This link joins the first two joints of a medical robot arm. Datum: the stand's face, with z on J1's axis; J2's axis runs along y at z = 336.

Both joint modules have a Ø148 flange 13 mm thick, a Ø124 pilot behind it, and eight M5 screws on Ø136, the first at 22.5°, that want 12.5 mm of thread. J1's front lies at z = 60, facing down, and its tail ends at z = 259. J2's front lies at y = 88, and its tail at y = −111. A Ø6 harness runs from tail to tail.

A cap of Ø146 closes the back at y = −108, with three M4 screws on Ø130, one at the top.

The foot below ends at z = 57, and the next link turns at y = 92. Keep within 90 mm of either axis round each module.

Loads: 141 Nm of tilt, 330 Nm of peak torque. It is wiped with disinfectant. 120 a year.

Two hollow barrels that cross at a right angle can't be milled from inside, and 120 a year won't carry a die. I cast the link in sand, in A356 with a core, and paint it.

The walls are 4 mm. J2's axis is level, so its peak torque bends the column too, and by more than the 141 Nm of tilt. At the foot, where the mean radius is 79 mm, 330 Nm gives about 4.2 MPa, so stress doesn't call for more.

The column tapers from Ø162 at z = 62 to Ø150 at z = 253, then closes in to a crown under the shoulder barrel. That barrel runs from Ø162 in front to Ø146 at the cap, since the module is slimmer toward its tail. A 4 mm radius blends the two.

Behind each flange the wall thickens to a collar with eight bosses for the M5 threads, and three more bosses hold the cap's screws. Only the foot, the front and the cap's seat are milled.

The model, in build123d:

```python
"""Column."""

from build123d import *

SHOULDER_Z = 336  # J2 over the mounting face
J1_Z = 60
J2_Y = 88
PITCH = {2: 0.4, 2.5: 0.45, 3: 0.5, 4: 0.7, 5: 0.8}
HEAD = {2: 3.8, 3: 5.5, 4: 7, 5: 8.5}
EDGE, LEAD_IN = 0.3, 0.5  # chamfers
RETAINED = 0.02
JOINT_SIZES = dict(
    tag=("small", "medium", "large"),
    flange_d=(88, 113, 148), flange_t=(9, 13, 13),
    screw=(3, 4, 5), screw_l=(12, 16, 20), mount_pcd=(79, 103, 136), clamp_pcd=(63, 87.5, 112),
    pilot_d=(71, 95, 124), lug_h=(12, 15, 18), lug_w=(8, 10, 12), gear_d=(64, 89, 115), cup_room_d=(46, 66, 85),
    hub_d=(42, 60, 80), spigot_d=(24, 36, 50), hub_pcd=(35, 50, 68), link_wall=(7.5, 10, 12), dowel_l=(8, 10, 12),
    seal_od=(52, 75, 100), seal_w=(4, 8, 8), seal_g=(5, 22, 50),  # output seal, a slim section
    roller_d=(30, 50, 70), roller_od=(55, 80, 100), roller_w=(10, 13, 13), roller_pcd=(42.1, 64.3, 84.2),  # crossed roller bearing
    roller=(3.8, 4.9, 4.9), roller_kn=(8.36, 20.9, 27.7), roller_g=((71, 49), (157, 113), (200, 150)),
    inner_land=(36, 57, 78), outer_land=(48, 72, 92), clamp_t=(4, 5, 6),  # what clamps its rings
    gear=(17, 25, 32), ratio=(120, 160, 160), gear_nm=(31, 87, 178), gear_g=((75, 30, 45), (210, 84, 120), (445, 178, 250)),  # strain wave cup set
    spline_od=(60, 85, 110), spline_w=(6.5, 10, 14), spline_pcd=(54, 75, 100), spline_screw_l=(16, 25, 30), short_screw_l=(12, 20, 25), cup_l=(21.4, 21.8, 23.8),
    boss_d=(27, 40, 52), boss_t=(3.5, 5.5, 7), boss_pcd=(19, 30, 40), boss_screws=(6, 8, 8), nose_d=(13, 20, 26), boss_screw_l=(8, 12, 16),
    mouth_z=(-8, -18, -16), grommet_d=(14, 18, 22),  # the floor of the output hub's hollow, and the seats of guide bush and grommet
    tube_d=(10, 14, 20), shaft_d=(15, 20, 25), input_seal_d=(20, 26, 30), input_seal_od=(28, 34, 40),
    v_ring_h=(3, 3, 4), v_ring_w=(4.5, 4.5, 6), head_d=(20, 24, 33),  # V-ring VA 10, 14 or 20: its section and fitted width, and the shaft's head, on which its lip runs
    ball=("6802", "6804", "6805"), ball_od=(24, 32, 37), ball_w=(5, 7, 7),
    nut_d=(21, 28, 35), wave_bore=(20, 26.4, 30.6), wave_t=(0.3, 0.4, 0.4), wave_free=(2.8, 3, 3.7), wave_n=(30, 50, 55), wave_g=(0.3, 0.744, 1),  # the shaft's lock nut, the rear bearing's wave washer
    cage_od=(58, 80, 100), cage_id=(49, 68, 92), window_d=(32, 40, 50), window_r=(38, 50.5, 65), ring_d=(67, 88, 110), ring_pcd=(61.5, 82, 102), ring_screw=(3, 3, 4),
    brake_d=(46, 64, 76), brake_pcd=(38, 55, 67), spring_l=(15, 18, 22), spring_screw_l=(18, 20, 25), magnet_l=(10, 11, 14),
    spring_nm=(0.5, 1.2, 2.4), magnet_nm=(0.4, 1.2, 2.4), spring_g=((105, 14), (250, 26), (420, 38)), magnet_g=((39, 13), (90, 28), (178, 47)),
    stator_od=(50, 70, 85), stack=(8, 10, 23), motor_l=(16, 20, 34), gap_d=(35, 51, 63), rotor_bore=(26, 40, 51), rim=(1.6, 2, 2.2),
    motor_nm=(0.25, 0.75, 2.4), phase_lead=(1.3, 1.8, 2.2), motor_g=((40, 43, 33, 2), (89, 103, 72, 3), (291, 170, 191, 4)),
    magnet_ring_d=(20, 36, 44), carrier_bore=(43, 66, 81), tail=("6701", "6703", "6705"), tail_d=(12, 17, 25), tail_od=(18, 23, 32), tail_g=((2, 1), (3, 1.5), (5, 2.5)),  # the output's encoder and its bearing
    card_d=(67, 78, 100), plug_x=(15, 20, 25), plug_y=(25, 27, 40),  # mouths of the harness sockets on the card
    rated=(17.5, 78, 178), peak=(49, 160, 330), speed=(180, 120, 60),  # at the output, N m and degrees a second
)
MOUNT_START = 22.5
SHOULDER_T = 2
MOTOR_WALL = 2.5
GENERATOR_HUB = 6
THIN_WALL = 1
BRAKE_SHIM = 0.5  # a keyed shim before the magnet brake's armature, picked in steps of 0.05 for an air gap of 0.2
FOIL_T = 0.2  # friction foils on both faces of the output hub
WAVE_H = 1.6
DISC_SPIGOT = 1
CUP_STAND = 1
MOUTH_WALL = 3
GROMMET_T = 3
KEY_L = 10
BRAKE_KEY_L = 20
DISC_T = 1.5
MAGNET_RING_W = 3.5
MAGNET_RING_T = 3
READER_W = 5.5
READER_GAP = 0.5
ENCODER_COLLAR = 5
TAIL_W = 4
CARRIER_EAR = 4
SPACER_L = 6  # length of the hexagon, the height that it gives
BOARD_T = 1.6


class Joint:
    """One column of JOINT_SIZES, and the levels that follow from it."""

    def __init__(self, column):
        vars(self).update({name: row[column] for name, row in JOINT_SIZES.items()})
        self.z_roller = 2 - self.flange_t
        self.z_hub_back = self.z_roller - self.roller_w
        self.z_clamp = self.z_hub_back - self.clamp_t
        self.z_hub_end = self.z_clamp - CUP_STAND
        self.z_cup = self.z_hub_end - FOIL_T
        self.z_boss = self.z_cup - self.boss_t
        self.z_nose = self.z_boss + LEAD_IN
        self.z_hub_grommet = self.mouth_z - GROMMET_T
        self.z_tube = self.z_hub_grommet - THIN_WALL
        self.z_spline = self.z_cup - self.cup_l
        self.z_spline_back = self.z_spline - self.spline_w
        self.z_split = self.z_spline - self.spline_w / 2
        self.z_window = self.z_spline_back - self.screw - 1
        self.z_front_ball = self.z_spline_back - GENERATOR_HUB
        self.z_floor = self.z_front_ball - self.ball_w - SHOULDER_T
        self.z_magnet = self.z_floor - self.spring_l - 1
        self.z_brake_hub = self.z_magnet + BRAKE_SHIM
        self.z_wall = self.z_magnet - self.magnet_l
        self.z_ring = self.z_wall - SHOULDER_T
        self.z_wall_back = self.z_ring - self.ball_w
        self.z_stack = self.z_wall_back - 1.5 - (self.motor_l - self.stack) / 2
        self.z_disc = self.z_stack - self.stack - 2
        self.z_disc_back = self.z_disc - DISC_T
        self.z_nut = self.z_disc - DISC_SPIGOT
        self.z_thread = self.z_nut - EDGE
        self.z_shaft_end = self.z_disc_back - 3
        self.z_shim = self.z_ring + WAVE_H
        self.z_motor_back = self.z_wall_back - 1.5 - self.motor_l
        self.z_collar = self.z_motor_back - 2
        self.z_magnet_ring = self.z_shaft_end - 1
        self.z_set_screw = self.z_magnet_ring - MAGNET_RING_W - ENCODER_COLLAR / 2
        self.z_plate = self.z_set_screw - ENCODER_COLLAR / 2 - 0.5
        self.z_tail = self.z_plate - TAIL_W
        self.z_tube_end = self.z_tail + THIN_WALL
        self.z_tail_grommet = self.z_tail - 0.5 - THIN_WALL - GROMMET_T
        self.z_card = self.z_tail - SPACER_L
        self.z_monitor = self.z_card - BOARD_T - SPACER_L
        self.z_bridge = self.z_collar - CARRIER_EAR / 2
        self.keys = ((self.z_spline - GENERATOR_HUB, KEY_L), (self.z_magnet, BRAKE_KEY_L), (self.z_stack - self.stack / 2, KEY_L))  # middle and length
        self.mouth_d = self.spigot_d - 2 * MOUTH_WALL  # of the output hub, where the harness leaves it
        self.tube_bore = self.tube_d - 2 * THIN_WALL
        self.pitch_d = self.gear * 2.54  # the gear's size is its pitch circle in tenths of an inch
        self.spacer_d = self.shaft_d + 2.5  # what may touch a ball bearing's inner ring
        self.brake_hub_d = self.shaft_d + 6  # of the spring brake's disc, and of the shim behind it
        self.ball_seat = self.ball_od + RETAINED
        self.motor_d = self.stator_od + 2 * MOTOR_WALL
        self.flat = self.motor_d / 2 + 0.3
        self.disc_d, self.disc_bore, self.magnet_ring_bore = self.gap_d - 2, self.rotor_bore - 4, self.magnet_ring_d - 2 * MAGNET_RING_T
        self.optical_r, self.magnetic_r = self.disc_d / 2 - 2.3, self.magnet_ring_d / 2 + READER_GAP + READER_W / 2
        self.lead_r = self.stator_od / 2 - 5.5
        self.terminal_r, self.notch_r = self.lead_r - 1, self.lead_r + 7  # of the motor's terminal on the card, and of the notch before it
        self.pad_r = (self.hub_pcd + HEAD[self.screw] + 1) / 2  # of the face under the heads of the hub's screws
        self.sink = self.screw + 0.5  # depth of the flange's counterbores
        self.pocket_d, self.pocket_depth = HEAD[self.screw] + 0.4, self.screw + 0.2  # in the cage, over the heads of the short spline screws
        self.flange_grip = self.screw_l - self.flange_t + self.sink  # how far each screw goes into its thread
        self.hub_grip = self.screw_l - self.link_wall - FOIL_T
        self.boss_grip = self.boss_screw_l - self.boss_t - FOIL_T
        self.spline_grip = max(self.spline_screw_l - (self.z_spline - self.z_window), self.short_screw_l - self.spline_w)
        self.brake_grip = self.spring_screw_l - self.spring_l + 3


SMALL, MEDIUM, LARGE = (Joint(column) for column in range(3))
WALL = 4
COLLAR_RING = 6
COLUMN_BLEND = 4
COVER_SCREW_L, COVER_SEAT, BOSS_L = 12, 4, 14  # a cover's screw bears this far over the seam
COLUMN_Z, COLUMN_FOOT_R, COLUMN_TOP_R, COLUMN_TOP_Z = 58, 81, 75, 253
COLUMN_CROWN_R, COLUMN_CROWN_Z, BARREL_CHAMFER = 50, 292, 4
SHOULDER_FRONT_Y, SHOULDER_FRONT_R, SHOULDER_SEAM_Y, SHOULDER_SEAM_R = 90, 81, -108, 73
SHOULDER_CAP_PCD = 130
J1_SEAT = Pos(0, 0, J1_Z) * Rot(180, 0, 0)  # in the column, and in the base
J2_SEAT = Pos(0, J2_Y, SHOULDER_Z) * Rot(-90, 0, 0)


def along_y(x=0, z=0):
    return Plane((x, 0, z), x_dir=(0, 0, 1), z_dir=(0, 1, 0))


def broken(corners, edge=EDGE):
    """The (radius, z) corners of a turned section, with its square outside edges chamfered. A third number is that corner's own chamfer."""
    points = [Vector(c[0], c[1]) for c in corners]
    around = list(zip(points[-1:] + points[:-1], points, points[1:] + points[:1]))
    sense = sum(p.cross(after).Z for _, p, after in around)
    outline = []
    for corner, (before, p, after) in zip(corners, around):
        size, back, ahead = corner[2] if len(corner) > 2 else edge, (before - p).normalized(), (after - p).normalized()
        square = p.X and size and abs(back.dot(ahead)) < 1e-6 and ahead.cross(back).Z * sense > 0
        outline += [p + back * size, p + ahead * size] if square else [p]
    return [(p.X, p.Y) for p in outline]


def section(corners, edge=EDGE, at=Plane.XY):
    """The sketch of a turned section about the z of that plane."""
    side = Plane(at.origin, x_dir=at.x_dir, z_dir=-at.y_dir)
    return Face(Wire.make_polygon([side.from_local_coords(p) for p in broken(corners, edge)]))


def turned(*corners, at=Plane.XY, blend=0):
    """blend: the radius on its blunt corners."""
    face, points = section(corners, 0, at), [Vector(c[0], c[1]) for c in corners]
    blunt = [p for before, p, after in zip(points, points[1:], points[2:]) if blend and 10 < (p - before).get_angle(after - p) < 70]
    if blunt:
        face = face.fillet_2d(blend, [face.vertices().sort_by_distance(at.from_local_coords((p.X, 0, p.Y)))[0] for p in blunt])
    return Solid.revolve(face, 360, Axis(at.origin, at.z_dir))


def circle(pcd, count, start=0, z=0, back=False):
    """Places on a screw circle at that z. Holes and screws go in toward -z, or from the back toward +z."""
    return [Rot(0, 0, start + 360 * k / count) * Pos(pcd / 2, 0, z) * Rot(180 * back, 0, 0) for k in range(count)]


def thread_depth(d, grip):
    """A thread runs on past the screw's tip, and its tap drill past the thread."""
    return grip + 2 * PITCH[d], grip + 4.5 * PITCH[d]


def tapped(d, grip):
    """A blind thread from z = 0 down, for a screw that goes in so far."""
    (thread, hole), core = thread_depth(d, grip), (d - PITCH[d]) / 2
    return turned((0, 0), (d / 2, 0), (d / 2, -thread), (core, -thread), (core, -hole), (0, -hole - 0.36 * core))


def column_skin(wall=0):
    """Column and shoulder barrel. With a wall: the room inside."""
    c = BARREL_CHAMFER * (not wall)
    foot = [(COLUMN_FOOT_R - c, COLUMN_Z), (COLUMN_FOOT_R, COLUMN_Z + c)] if c else [(COLUMN_FOOT_R - wall, COLUMN_Z)]
    mouth = [(SHOULDER_FRONT_R, SHOULDER_FRONT_Y - c), (SHOULDER_FRONT_R - c, SHOULDER_FRONT_Y)] if c else [(SHOULDER_FRONT_R - wall, SHOULDER_FRONT_Y)]
    with BuildPart(mode=Mode.PRIVATE) as skin:
        add(turned((0, COLUMN_Z), *foot, (COLUMN_TOP_R - wall, COLUMN_TOP_Z - wall / 3), (COLUMN_CROWN_R - wall * 1.2, COLUMN_CROWN_Z), (0, COLUMN_CROWN_Z)))
        if not wall:
            fillet(skin.edges().filter_by_position(Axis.Z, COLUMN_TOP_Z - 1, COLUMN_TOP_Z + 1), COLUMN_BLEND)
        add(turned((0, SHOULDER_SEAM_Y), (SHOULDER_SEAM_R - wall, SHOULDER_SEAM_Y), *mouth, (0, SHOULDER_FRONT_Y), at=along_y(z=SHOULDER_Z)))
        if not wall:
            fillet(skin.edges(Select.NEW).filter_by(GeomType.BSPLINE), COLUMN_BLEND)
    return skin.part


def collar(j, seat):
    """The metal that a module's flange is screwed to: a ring that runs out into the wall, and a boss for each screw."""
    r, back = j.pilot_d / 2, -j.flange_t - COLLAR_RING
    with BuildPart(mode=Mode.PRIVATE) as metal:
        revolve(section([(0, 8), (r + 19, 8), (r + 19, back - 8), (r, back), (0, back)], 0), Axis.Z)
        with BuildSketch(Plane.XY.offset(-j.flange_t)):
            with PolarLocations(j.mount_pcd / 2 + 4, 8, MOUNT_START):
                SlotCenterToCenter(8, 2 * j.screw + 1)
        extrude(amount=-j.lug_h)
    return seat * metal.part


def module_room(j, seat):
    """The bores for a module's flange and for its lugs."""
    r, skirt, face = j.pilot_d / 2, j.flange_d / 2 + 0.5, -j.flange_t
    return turned((0, 8), (skirt, 8), (skirt, face), (r + LEAD_IN, face), (r, face - LEAD_IN), (r, face - COLLAR_RING - 1), (0, face - COLLAR_RING - 1), at=Plane(seat))


def module_seat(j, seat):
    """Machines a link for a module."""
    add(module_room(j, seat), mode=Mode.SUBTRACT)
    with Locations(*[seat * spot for spot in circle(j.mount_pcd, 8, MOUNT_START, -j.flange_t)]):
        add(tapped(j.screw, j.flange_grip), mode=Mode.SUBTRACT)


def boss(d, length=BOSS_L):
    """A boss for a cover's screw: it hangs under z = 0 from a wall that lies toward +x, and runs out into it."""
    r = d + 1.5
    with BuildPart(mode=Mode.PRIVATE) as lug:
        with BuildSketch(Plane.XY.offset(6)):
            with Locations((7, 0)):
                SlotCenterToCenter(14, 2 * r)
        extrude(amount=-length - 25)
        split(bisect_by=Plane((-r, 0, -length), z_dir=(1, 0, 1)), keep=Keep.TOP)
    return lug.part


SHOULDER_CAP_SEAM = Pos(0, SHOULDER_SEAM_Y, SHOULDER_Z) * Rot(90, 0, 0)
SHOULDER_CAP_SCREWS = circle(SHOULDER_CAP_PCD, 3, 90)


def column_room():
    return column_skin(WALL).cut(collar(LARGE, J1_SEAT), collar(LARGE, J2_SEAT), *[SHOULDER_CAP_SEAM * spot * boss(4) for spot in SHOULDER_CAP_SCREWS])


with BuildPart() as column:
    add(column_skin())
    add(column_room(), mode=Mode.SUBTRACT)
    module_seat(LARGE, J1_SEAT)
    module_seat(LARGE, J2_SEAT)
    with Locations(*[SHOULDER_CAP_SEAM * spot for spot in SHOULDER_CAP_SCREWS]):
        add(tapped(4, COVER_SCREW_L - COVER_SEAT), mode=Mode.SUBTRACT)

result = column.part
```
